The front end of a spraying drone's hull joins two rails, carries two arms and two legs, and holds two circuit boards under screwed covers, wet with farm chemicals; 40,000 a year. In hull axes (x right, y forward, z up, mm, both sides alike), which slope 11° nose down, the 60 x 26 rails end at y 257 on top and 258.6 at the bottom, cut to the casting's draft, with M6 screws at x 172, z ±23.5; each arm hinge puts 235 N m on six M6 at (-22, ±11.5), (0, ±10.5), (30, ±10) about x 187, y 306, z -14, rising 18° forward, its flange reaching 28 mm above and below; the legs meet z -55 with M5 screws at (168, 292), (164, 346) and (136, 318). One board hangs below z 20 around y 407, corner screws 206 x 66, with two more a side at (62, 440) and (30, 394.5) to carry its copper bars; the other lies on z 36 around y 404, screws 138 x 60; a tank sensor bears 350 N on M4 screws at x ±19, y 251, z 54. Cables pass through 16 mm holes into the rails at x 170, z ±9, and through four 28 mm holes in the front wall at x ±20 and ±85, z 0. An M8 x 1 arm sensor screws into each side at y 313, z 23, and an M12 x 1.5 spray socket into the floor at (-95, 305), on the left only. The covers' screws are M3 at x 168, y 374, z 46.5 and x 157, y 443, z 40, M4 in the floor at (112, 348), and 3.5 mm tapping screws at x 30, y 466, z 51.

Two arms, two legs and two boards on one piece, 40,000 times a year, call for a die casting in A380, painted because the alloy's copper makes it corrode in the wet. It is an open tub, 85 mm deep with 1.5° of draft, so it leaves a simple two-part die and gives access to the rail and leg screws from above.

Wall thickness follows load. The sides are 7 mm, because the hinges' M6 screws thread into them: 235 N m over about 38 mm pulls some 6 kN, or 2 kN on each of three screws. The end wall is 6 mm at the rails and meets the sides in a 4 mm radius. Floor and front wall need only 3 mm, with raised pads where the legs bolt on.

A 4 mm shelf runs forward from the rim. One board hangs beneath it and the other stands on top, each on 6 mm posts. Two 24 mm posts lift the tank sensor. Drain holes sit at the floor's low edge. Holes are drilled and tapped in a jig after casting.

CAD program (build123d, mm):

```python
"""Front frame."""

import math
from functools import cache
from build123d import *

WALL = 2.5  # mouldings
DRAFT = 1
CAST_DRAFT = 1.5
PITCH = {3: 0.5, 4: 0.7, 5: 0.8, 6: 1.0, 8: 1.25, 10: 1.5}
RAIL_SLOPE, RAIL_LEVEL = 11, 561
RAIL_PORT_X = 172
RAIL_PORT_Z = 23.5
RAIL_WAY_X = 170
RAIL_WAY_Z = 9
RAIL_WAY_D = 16
RIM, FLOOR, SHELF = 30, -55, 4
FRAME_X, FRAME_SIDE, FRAME_END, FRAME_WALL = 188, 7, 4, 3
RAIL_SEAT, RAIL_SEAT_R = 6, 4  # the end wall where a rail is bolted on, and its corner with the side
FRONT_END, FRONT_WALL = 257, 363
REAR_END = -212
REAR_WALL = -326
FRONT_PLAN = [(FRAME_X, FRONT_END), (FRAME_X, 352), (174, FRONT_WALL)]
FRONT_POCKET = [(135, FRONT_END + FRAME_END), (155, FRONT_END + RAIL_SEAT), (FRAME_X - FRAME_SIDE, FRONT_END + RAIL_SEAT, RAIL_SEAT_R),
                (FRAME_X - FRAME_SIDE, 352), (171, FRONT_WALL - FRAME_WALL)]
FRONT_SHELF = [(172, 361), (151, 451), (52, 451), (42, 466)]
FRONT_LEDGE = [(30, 245), (40, 259)]
CROSS_WAYS, CROSS_WAY_D, CROSS_WAY_Z = (-85, -20, 20, 85), 28, 0  # cable ways in the cross walls
FLOOR_WAYS = {"front": (-95, 305), "rear": (-95, -300)}
DRAINS, DRAIN_D = {"front": (80, 354), "rear": (160, -224)}, 5  # on each side, at the low edge of a tub's floor
CLEAT_W = 10  # posts that take the covers' screws
BOARD_POST = 6
DISTRIBUTION = (220, 78, 407, (206, 66))
DISTRIBUTION_STAYS = [(62, 33), (30, -12.5)]  # further screws on each side, which carry the bars' weight, clear of the live one
POWER = (220, 72, -366, (206, 60))
AVIONICS = (150, 72, 404, (138, 60))
REAR_BARS = (-388, -364)
CONNECTOR_SCREWS = [(-38, -376), (38, -376)]
HINGES = {"front": (306, -14, 29, CAST_DRAFT, 18, 32.2, 116), "rear": (-258, -10, 37, -5.3, 22, 36.5, 122)}
ROOT_PARTING = 40
ROOT_PLAN = [(-27, -12.6, 13), (ROOT_PARTING, -14.5), (47, -14.3), (47, 45), (49, 62, 8.5), (34.5, 62, 8)]
LUG_SCREWS = [(x, k * y) for x, y in ((-22, 11.5), (0, 10.5), (30, 10)) for k in (-1, 1)]  # each hinge's, from the point where it seats on the side
DETECTOR_AT = (18, 33)
DETECTOR_GAP = 1.1
SOCKET_PAD = 5
SOCKET_SCREWS = {"front": [(168, 292), (164, 346), (136, 318)], "rear": [(160, -240), (166, -298), (138, -298)]}
NOSE_TOP, NOSE_SEAM, NOSE_BLEND = 87, 462, 8
NOSE_SHOULDER, NOSE_CHEEK, NOSE_FLANK = ((187, 211, 37), (0.8, 0.045, 0.6)), ((187, 330, RIM), (1, 0.235, 0.09)), ((187, 330, RIM), (1, 0.235, -0.27))
NOSE = [((0, 0, NOSE_TOP), (0, 0, 1)), ((0, 445, NOSE_TOP), (0, 0.14, 1)), NOSE_SHOULDER, ((189, 0, RIM - 10), (1, 0, 0.09)), NOSE_CHEEK, NOSE_FLANK,
        ((0, 0, FLOOR - WALL), (0, 0, -1)), ((0, 450, FLOOR - WALL), (0, 0.05, -1)), ((0, 506, 60), (0, 1, 0.15)), ((146, 478, 60), (0.8, 0.6, 0.1)),
        ((110, 498, 40), (0.28, 0.94, -0.17)), ((0, 150, 0), (0, -1, 0))]
LAMP_FACET = ((108, 496, 58), (0.33, 0.92, 0.15))
NOSE_SCOOP = [((0, 494, 70), (0, -1, 0.18)), ((56, 494, 70), (0.7, -0.7, 0.03)), ((0, 560, 0), (0, 1, 0)), ((0, 0, 150), (0, 0, 1)), ((0, 0, -45), (0, 0, -1))]
NOSE_ARCH_Z = -33
NOSE_ARCH = [((0, NOSE_SEAM, NOSE_ARCH_Z), (0, -0.02, 1)), ((56, NOSE_SEAM, NOSE_ARCH_Z), (0.8, -0.03, 0.6)), ((0, 560, 0), (0, 1, 0)),
             ((0, 300, 0), (0, -1, 0)), ((0, 0, -120), (0, 0, -1))]
NOSE_SCREWS, FACE_SCREW, CHIN_SCREW = [(NOSE_SHOULDER, 374, 48), (NOSE_CHEEK, 444, 40)], (30, 466, 51), (112, 348)
TAIL_BACK_UP = ((0, -416, RIM), (0, -1, 0.09))
TAIL_BACK_DOWN = ((0, -416, RIM), (0, -1, -0.05))
TAIL_SIDE = ((190, 0, RIM - 10), (1, 0, 0.15))
TAIL_SCREW_X, TAIL_SCREW_Y, TAIL_SCREW_Z = 105, -248, (37, 16)
TANK_PARTING = 50
TANK_SHOULDER = 594
CELL_H = 34
CELL_BALL = 8
CELL_SCREW = 19
CELL_FRONT_Y = 251
ADD = Mode.ADD
CUT = Mode.SUBTRACT
X, Y, Z = Vector(1, 0, 0), Vector(0, 1, 0), Vector(0, 0, 1)


def tan(degrees):
    return math.tan(math.radians(degrees))


def point(frame, *p):
    return (frame * Pos(Vector(*p))).position


def way(frame, *v):
    return point(frame, *v) - frame.position


def axes(origin, z, x=None):
    z = Vector(z).normalized()
    return Plane(Vector(origin), x_dir=None if x is None else Vector(x) - z * z.dot(Vector(x)), z_dir=z).location


def level(z):
    return Pos(0, 0, z)


def side_on(y):
    """A sketch's x and y lie along x and z; it is padded toward -y."""
    return axes((0, y, 0), -Y, X)


def both_sides(half):
    return half + [(-p[0], *p[1:]) for p in reversed(half)]


def corners(spacing, y=0):
    return [(i * spacing[0] / 2, y + k * spacing[1] / 2) for i in (-1, 1) for k in (-1, 1)]


def outline(points, radius=0):
    """A polygon with round corners; a third number is that corner's own radius."""
    with BuildSketch() as sketch:
        Polygon(*[tuple(p)[:2] for p in points], align=None)
        for p in points:
            if r := (p[2] if len(p) > 2 else radius):
                fillet(sketch.vertices().sort_by_distance((p[0], p[1], 0))[0], r)
    return sketch.face()


def oblong(x0, x1, y0, y1, radius=0):
    return outline([(x0, y0), (x1, y0), (x1, y1), (x0, y1)], radius)


def prism(face, on, height, draft=0):
    """The sketch drawn from the plane "on" up or down, narrowing by the draft."""
    solid = Solid.extrude(face, Z * abs(height))
    if draft:
        solid = solid.draft([f for f in solid.faces() if abs(f.normal_at().Z) < 0.5], Plane.XY, draft)
    return on * (solid if height > 0 else solid.mirror(Plane.XY))


def pad(face, on, height, draft=DRAFT, mode=ADD, both=False):
    solid = prism(face, on, height, draft)
    add(solid + prism(face, on, -height, draft) if both else solid, mode=mode)


def rod(at, along, d, length, draft=0):
    plane = Plane(Vector(at), z_dir=Vector(along))
    return Solid.make_cone(d / 2, d / 2 - length * tan(draft), length, plane) if draft else Solid.make_cylinder(d / 2, length, plane)


def post(at, along, d, length, draft=0, mode=ADD):
    add(rod(at, along, d, length, draft), mode=mode)


def box(x0, x1, y0, y1, z0, z1):
    return Solid.make_box(abs(x1 - x0), abs(y1 - y0), abs(z1 - z0), Plane((min(x0, x1), min(y0, y1), min(z0, z1))))


def spun(profile):
    """A profile of (radius, z) revolved about z."""
    return Solid.revolve(side_on(0) * outline(profile), 360, Axis.Z)


def handed(v, side):
    v = Vector(v)
    return Vector(side * v.X, v.Y, v.Z)


def faceted(facets, blend, inset=0, mirrors=((1, 1, 1), (-1, 1, 1))):
    """The body inside the facets and their mirror images, every edge blended; with inset, the room inside a wall."""
    core, done = box(-900, 900, -900, 900, -900, 1200), set()
    for at, normal in facets:
        for flip in mirrors:
            p, n = (tuple(a * b + 0.0 for a, b in zip(v, flip)) for v in (at, normal))
            if n not in done:
                done.add(n)
                core = core.split(Plane(Vector(p) - Vector(n).normalized() * blend, z_dir=n), Keep.BOTTOM)
    return core.offset_3d([], blend - inset, kind=Kind.ARC).fix()


def crease_normals(part):
    """The edges at which two faces meet at an angle, each with the normals of these."""
    normals = {}
    for face in part.faces():
        for edge in face.edges().filter_by(lambda e: e.length > 0.001):
            normals.setdefault(edge, []).append(face.normal_at(edge @ 0.5))
    return {edge: pair for edge, pair in normals.items() if pair[0].get_angle(pair[-1]) > 20}


def creases(part):
    return ShapeList(crease_normals(part))


def on_facet(facet, x=None, y=None, z=None):
    """The point of a facet with two given coordinates, and the facet's normal."""
    at, normal = Vector(facet[0]), Vector(facet[1]).normalized()
    free = X if x is None else Y if y is None else Z
    start = Vector(x or 0, y or 0, z or 0)
    return start + free * ((at - start).dot(normal) / free.dot(normal)), normal


def hole(at, along, d, depth, **more):
    return {"at": Vector(at), "along": Vector(along).normalized(), "d": d, "depth": depth, **more}


def tapped(at, along, size, length, pitch=None):
    lead = pitch or PITCH[size]
    return hole(at, along, round(size - lead + 0.01, 1), length + 2 * lead, tap=size, tap_depth=length, **({"pitch": pitch} if pitch else {}))


def mirrored(holes):
    return [{**h, "at": handed(h["at"], -1), "along": handed(h["along"], -1)} for h in holes]


def drill(holes):
    for h in holes:
        r, wide = h["d"] / 2, h.get("tap", h.get("ream", h["d"])) / 2
        deep = h.get("tap_depth", h["depth"])
        steps = [(0, -1), (wide, -1), (wide, deep), (r, deep), (r, h["depth"]), (0, h["depth"] + (0 if "flat" in h else r * tan(31)))]
        add(axes(h["at"], h["along"]) * spun(list(dict.fromkeys(steps))), mode=CUT)


BODY = Pos(0, 0, RAIL_LEVEL) * Rot(-RAIL_SLOPE, 0, 0)
ENDS = {"front": 1, "rear": -1}


def lug_seat(end, side=1):
    """Where a lug lies on the frame's side, and that side's normal."""
    y, z = HINGES[end][:2]
    return handed((FRAME_X - (RIM - z) * tan(CAST_DRAFT), y, z), side), handed((1, 0, -tan(CAST_DRAFT)), side).normalized()


def lug_axes(end, side=1):
    """On the hinge's axis, in the rails' axes: x away from the frame, y toward the latch."""
    stand_off, lean, rake = HINGES[end][2:5]
    tilt = Rot(0, lean, 0) * Rot(rake, 0, 0)
    out, up = handed(way(tilt, X), side), handed(way(tilt, Z), side)
    return axes(lug_seat(end, side)[0] + out * stand_off, up * (side * ENDS[end]), out)


def flange_axes(end, side=1):
    """A lug's seat in the lug's own axes: x toward the latch, z away from the frame."""
    back, (at, normal) = lug_axes(end, side).inverse(), lug_seat(end, side)
    return axes(point(back, at), way(back, normal), Y)


def detector_axes(end, side):
    """On the face of the sensor that detects an open arm; it looks at an edge of the arm's root."""
    y, z = DETECTOR_AT
    a, b = (Vector(p[:2]).rotate(Axis.Z, HINGES[end][5]) for p in (ROOT_PLAN[0], ROOT_PLAN[-1]))
    edge = a.X + (b.X - a.X) * (y - a.Y) / (b.Y - a.Y)
    return axes(point(lug_axes(end, side), edge - DETECTOR_GAP, y, z * side * ENDS[end]), lug_seat(end, side)[1])


def cell_tip(y, base):
    """The top of a load sensor's button."""
    return point(BODY, 0, y, base + CELL_H - CELL_BALL) + Z * CELL_BALL


def cell_post():
    """Height of the posts that bring the front load sensor up to the tank."""
    under = Vector(0, -tan(CAST_DRAFT), 1)
    return (Vector(0, TANK_PARTING, TANK_SHOULDER) - cell_tip(CELL_FRONT_Y, RIM)).dot(under) / way(BODY, Z).dot(under)


def cover_screws(cover):
    """Points on a cover's outside where a screw enters, each with the normal there."""
    if cover == "nose":
        right = [on_facet(facet, y=y, z=z) for facet, y, z in NOSE_SCREWS]
    else:
        upper = cover == "tail top"
        right = [on_facet(TAIL_BACK_UP if upper else TAIL_BACK_DOWN, x=TAIL_SCREW_X, z=TAIL_SCREW_Z[not upper])]
        right += [on_facet(TAIL_SIDE, y=TAIL_SCREW_Y, z=TAIL_SCREW_Z[0])] * upper
    return [(handed(at, side), handed(normal, side)) for at, normal in right for side in (1, -1)]


def rail_end(end, z):
    return (FRONT_END if end == "front" else REAR_END) + ENDS[end] * (RIM - z) * tan(CAST_DRAFT)


def cross_wall(end):
    """y of its outer face at the cable ways."""
    return (FRONT_WALL if end == "front" else REAR_WALL) - ENDS[end] * (RIM - CROSS_WAY_Z) * tan(CAST_DRAFT)


def frame_holes(end):
    ahead, lug = ENDS[end], lug_axes(end) * flange_axes(end)
    seat, normal = lug_seat(end)
    sensor = detector_axes(end, 1).position
    right = [tapped(point(lug, *p), -normal, 6, FRAME_SIDE + 2) for p in LUG_SCREWS]
    right += [tapped(sensor - normal * (sensor - seat).dot(normal), -normal, 8, FRAME_SIDE + 2, 1)]
    right += [hole((RAIL_PORT_X, rail_end(end, z), z), Y * ahead, 6.6, RAIL_SEAT + 1) for z in (RAIL_PORT_Z, -RAIL_PORT_Z)]
    right += [hole((RAIL_WAY_X, rail_end(end, z), z), Y * ahead, RAIL_WAY_D, RAIL_SEAT + 1) for z in (RAIL_WAY_Z, -RAIL_WAY_Z)]
    right += [hole((x, y, FLOOR), Z, 5.5, SOCKET_PAD + 1) for x, y in SOCKET_SCREWS[end]]
    right.append(hole((*DRAINS[end], FLOOR), Z, DRAIN_D, FRAME_WALL + 1))
    wall = cross_wall(end)
    holes = [hole((x, wall, CROSS_WAY_Z), Y * -ahead, CROSS_WAY_D, FRAME_WALL + 1) for x in CROSS_WAYS]
    holes.append(tapped((*FLOOR_WAYS[end], FLOOR), Z, 12, SOCKET_PAD + 3, 1.5))
    board = DISTRIBUTION if ahead > 0 else POWER
    holes += [tapped((x, y, RIM - SHELF - BOARD_POST), Z, 3, 11) for x, y in board_posts(board, board[2])]
    if ahead > 0:
        right += [tapped((*CHIN_SCREW, FLOOR), Z, 4, SOCKET_PAD + 2), hole(FACE_SCREW, -Y, 3.8, 6),
                  tapped((CELL_SCREW, CELL_FRONT_Y, RIM + cell_post()), -Z, 4, 14)]
        holes += [tapped((x, y, RIM + BOARD_POST), -Z, 3, 11) for x, y in corners(AVIONICS[3], AVIONICS[2])]
    else:
        right.append(hole((RAIL_PORT_X, wall + 0.5, -RAIL_PORT_Z), Y, 12, 16))  # for the key to the lower rail screw
        holes += [tapped((x, y, RIM), -Z, 4, SHELF + 2) for x, y in CONNECTOR_SCREWS] + [hole((0, y, RIM), -Z, 18, SHELF + 1) for y in REAR_BARS]
    covers = cover_screws("nose") if ahead > 0 else cover_screws("tail top") + cover_screws("tail pan")
    return holes + right + mirrored(right) + [tapped(at - n * WALL, -n, 3, 7) for at, n in covers]


def tub(end, plan, pocket, shelf, board):
    """What both end frames have: an open tub with pads for the legs, and a shelf with a board's posts under it."""
    pad(outline(both_sides(plan), 3), level(RIM), FLOOR - RIM, CAST_DRAFT)
    pad(outline(both_sides(shelf)), level(RIM), -SHELF, 3)
    pad(outline(both_sides(pocket), 3), level(RIM), FLOOR + FRAME_WALL - RIM, CAST_DRAFT, CUT)
    for x, y in both_sides(SOCKET_SCREWS[end] + [CHIN_SCREW] * (end == "front")):
        post((x, y, FLOOR + 1), Z, 14, SOCKET_PAD - 1, 10)
    post((*FLOOR_WAYS[end], FLOOR + 1), Z, 24, SOCKET_PAD - 1, 10)
    for x, y in board_posts(board, board[2]):
        post((x, y, RIM - SHELF), -Z, 7.5, BOARD_POST, 3)


@cache
def nose_body(inset=0):
    body = (faceted(NOSE + [LAMP_FACET], NOSE_BLEND, inset) - faceted(NOSE_SCOOP, 8, -inset)).solid()
    return body.fillet(4 - inset, creases(body)) - faceted(NOSE_ARCH, 8, -inset)


def board_posts(board, y=0):
    stays = both_sides(DISTRIBUTION_STAYS) if board == DISTRIBUTION else []
    return corners(board[3], y) + [(x, y + ahead) for x, ahead in stays]


machined = True

with BuildPart() as frame:
    tub("front", FRONT_PLAN, FRONT_POCKET, FRONT_SHELF, DISTRIBUTION)
    pad(outline(both_sides(FRONT_LEDGE)), level(RIM), -SHELF, 3)
    for x, y in corners(AVIONICS[3], AVIONICS[2]):
        post((x, y, RIM), Z, 7.5, BOARD_POST, 3)
    for side in (1, -1):
        post((side * CELL_SCREW, CELL_FRONT_Y, RIM), Z, 9.5, cell_post(), CAST_DRAFT)
        x, y, z = FACE_SCREW
        pad(oblong(side * x - 7, side * x + 7, y - 4.35, y + 0.45), level(RIM), z + 6 - RIM, CAST_DRAFT)
    for at, normal in cover_screws("nose"):
        side, edge = math.copysign(1, at.X), on_facet(NOSE_CHEEK, y=at.Y, z=RIM)[0].X
        cleat = prism(oblong(side * (abs(at.X) - 15), side * edge, at.Y - CLEAT_W / 2, at.Y + CLEAT_W / 2), level(RIM), at.Z + 4 - RIM, CAST_DRAFT)
        add(cleat & nose_body(WALL))
    if machined:
        drill(frame_holes("front"))

result = frame.part
```
